The bed of a belt conveyor is a folded channel whose side walls must stay 135 mm apart, inside to inside, when parts are bolted to them; six spacers between the walls see to this, 600 a year. Each wall has an M8 bolt on the spacer's axis that reaches 11 to 12 mm into it, and the return belt runs 14 mm below that axis. Worst placed are two spacers 100 mm apart at the tail, where the belt pulls with 600 N a side, 27 mm above them: each end takes √(300² + 162²) = 340 N across its axis. Wood dust is present, but no moisture.

The walls are thin and would be drawn together by the bolts, so each spacer is a solid bar that the bolts clamp against. It is turned from 20 mm free-cutting steel, which suits a short part with two threads, and zinc-plated.

The length is 135 mm, and both ends are alike, so it fits either way round. The 20 mm diameter leaves 14 − 10 = 4 mm above the return belt, and a ring of steel 5.5 mm wide round each M8 thread for the wall to sit on.

The threads are 16 mm deep with the core hole 5 mm deeper. A bolt that enters 12 mm therefore clamps the wall before it runs out of thread.

Friction holds the side load. At a coefficient of 0.15, 340 N needs 340 / 0.15 = 2.3 kN of clamping, which a tightened M8 bolt exceeds several times. The ends are chamfered by 0.5 mm.

CAD program (OpenSCAD, mm):

```openscad
// Cross tie.

$fn = 96;

CORE = 6.8;  // tapping drill of M8
EDGE = 0.5;
CORE_BEYOND = 5;  // a blind thread's core hole past it
DRILL_POINT = 0.3;  // a drill's point, by its diameter
BED_W = 140;
BED_T = 2.5;
WEB_IN = BED_W / 2 - BED_T;
TIE_D = 20;
TIE_TAP = 16;
eps = 0.01;

module drilled_hole(d, depth) {
    rotate_extrude()
        polygon([
            [0, eps],
            [d / 2, eps],
            [d / 2, -depth],
            [0, -depth - DRILL_POINT * d]
        ]);
}

module blind_thread(d, core, depth) {
    drilled_hole(core, depth + CORE_BEYOND);
    translate([0, 0, -depth])
        cylinder(d = d, h = depth + eps);
}

module end_faces(z) {
    for (turn = [0, 180])
        rotate([turn, 0, 0])
            translate([0, 0, z])
                children();
}

// The chamfered upper end of a round.
function rim(d, z, edge = EDGE) = [[d / 2 - edge, z], [d / 2, z - edge]];

TIE_END = rim(TIE_D, WEB_IN);

// A half section that is the same on both sides of z = 0.
function both_ends(points) = concat(
    points,
    [for (i = [len(points) - 1 : -1 : 0]) [points[i][0], -points[i][1]]]
);

module cross_tie() {
    difference() {
        rotate_extrude()
            polygon(both_ends(concat([[0, WEB_IN]], TIE_END)));
        end_faces(WEB_IN)  // M8
            blind_thread(8, CORE, TIE_TAP);
    }
}

cross_tie();
```
